- Job: close a long light slot in a vehicle's side wall, and spread the light of an LED bar behind it.
- Slot, from its lower front corner: 960 mm long at the bottom, 40 high, front end slanted back by 70 over the height, corners of 2.5 mm radius.
- The wall is 5 mm ABS and leans inward by 1.1°. The pane stands upright in it and should cover the slot's edge over the full height, no more than 1 mm proud.
- The LED bar, 876 × 24 mm, is bedded on the pane's inner face.
- Rain, sun and washing; no load but its own weight and the bar's 0.2 kg.
- Two per vehicle, 240 a year.

Opal acrylic passes and spreads light, stands sunlight, and expands nearly as ABS does. It comes as flat sheet, and a laser cuts the slanted outline with a clean edge and no tool. The cut leaves stress in the edge, which would craze under the methacrylate adhesive, so the panes are annealed for some hours at about 80 °C before they are glued in.

The thickness follows from the leaning wall. Over 40 mm of height the wall shifts by 40 × tan 1.1° = 0.8 mm, so an upright pane must be at least 5.8 mm thick to cover the 5 mm edge everywhere. I take 6 mm.

The outline is the slot's, drawn in by 0.4 mm all round. That leaves 0.8 mm of play in length and height for routing error and for a gap-filling adhesive, which also seals. The pane can rest on the slot's lower edge while the adhesive sets. Both faces stay plain, so the LED bar beds flat.

The model, in build123d:

```python
"""Light diffuser. x runs toward the vehicle's rear, y up from the pane's lower edge, z through its thickness.

LIGHT_X and LIGHT_Z are the slot's ends and edges in the vehicle's axes, so its lower front corner, before rounding, is at x = -496, not at the origin.
"""

from build123d import *

Z = Vector(0, 0, 1)
LIGHT_X, LIGHT_Z, LIGHT_SLANT, LIGHT_T, CUT_R = (-496, 464), (598, 638), 70, 6, 2.5
LIGHT_PLAY = 0.8  # of a diffuser in its slot; it sits on the slot's lower edge, and methacrylate adhesive fills the rest


def light_outline(inset=0):
    with BuildSketch(mode=Mode.PRIVATE) as shape:
        Polygon((LIGHT_X[0], LIGHT_Z[0]), (LIGHT_X[1], LIGHT_Z[0]), (LIGHT_X[1], LIGHT_Z[1]), (LIGHT_X[0] + LIGHT_SLANT, LIGHT_Z[1]), align=None)
        fillet(vertices(), CUT_R)
        if inset:
            offset(amount=-inset)
    return shape.sketch


with BuildPart() as diffuser:
    extrude(Pos(0, -LIGHT_Z[0] - LIGHT_PLAY / 2) * light_outline(LIGHT_PLAY / 2), LIGHT_T, dir=Z)

result = diffuser.part
```
